The microscope of a hand-operated mask aligner hangs on an arm that swings round a fixed column. Something on the column has to carry the arm's weight through a thrust bearing.

- Column: ground, hard-chromed steel, 37.96 mm in diameter, without holes or grooves at this height.
- Bearing: a needle thrust bearing with hardened washers, 38.1 mm bore, 55.6 mm outside. Its lower washer lies on this part, 330.4 mm above the column's foot.
- The arm's own bearing face above is 68 mm in diameter.
- A separate safety ring is clamped to the column directly below and touches this part's underside.
- Load: about 11 kg of arm and microscope, plus 20 N from a user leaning on the eyepieces, 128 N downward in all.
- The bearing face must stay square to the column within 0.1 mm across the bearing.
- Height is set at assembly, with hand tools.
- 30 a year.

The column is smooth and the height is found at assembly, so the part is a ring clamped by friction. One M8 set screw at mid-height does it. Tightened to 5 N m it presses with about 5/(0.2 x 0.008) = 3100 N. At a friction of 0.15 on both sides of the column that holds 3100 x 0.15 x 2 = 930 N, against 128 N of load.

The ring is turned from C45 steel and painted white. Its 15 mm wall gives the set screw a long thread.

The outside is 68 mm, the same as the arm's face above. With 1 mm chamfers, 66 mm stays flat, so the 55.6 mm washer is supported right to its rim.

The bore is 38 mm, 0.04 mm over the column. Over a height of 34 mm this play lets the face lean by at most 0.04/34 x 55.6 = 0.065 mm across the bearing. At half the height it would be 0.13 mm, over the limit.

The model, in build123d:

```python
"""Thrust collar. The origin lies on the column's axis, in the ring's underside, 296.4 mm above the column's foot; the bearing lies on the top face."""

import math
from build123d import *

UP = (0, 0, 1)
CUT = Mode.SUBTRACT


def polar(r, angle, z=0):
    return (r * math.cos(math.radians(angle)), r * math.sin(math.radians(angle)), z)


def at(point, way=UP):
    return Location(Plane(point, z_dir=way))


COLUMN_D = 38
POST_RING_H = 34
SLEEVE_D = 68
POST_RING_ANGLE = -78


def drill(d, depth, points, way=UP):
    """Holes into a face that looks along way."""
    with Locations(*[at(p, way) for p in points]):
        Cylinder(d / 2, depth, align=(Align.CENTER, Align.CENTER, Align.MAX), mode=CUT)


def cross_drill(d, r, depth, angle, z):
    drill(d, depth, [polar(r, angle, z)], polar(1, angle))


def outline(points, plane=Plane.XY, radius=0):
    turn = sum(a[0] * b[1] - b[0] * a[1] for a, b in zip(points, [*points[1:], points[0]]))
    with BuildSketch(plane) as sketch:
        Polygon(*(points if turn > 0 else points[::-1]), align=None)
        if radius:
            fillet(sketch.vertices(), radius)
    return sketch.sketch


def section(*points):
    """Half section of a turned piece, from diameters and heights."""
    return outline([(d / 2, z) for d, z in points], Plane.XZ)


d = SLEEVE_D
height = POST_RING_H
screw = 8
angles = [POST_RING_ANGLE]

with BuildPart() as band:
    revolve(section((COLUMN_D, 0), (d - 2, 0), (d, 1), (d, height - 1), (d - 2, height), (COLUMN_D, height)), Axis.Z)
    for angle in angles:
        cross_drill(screw, d / 2, d / 2, angle, height / 2)

result = band.part
```
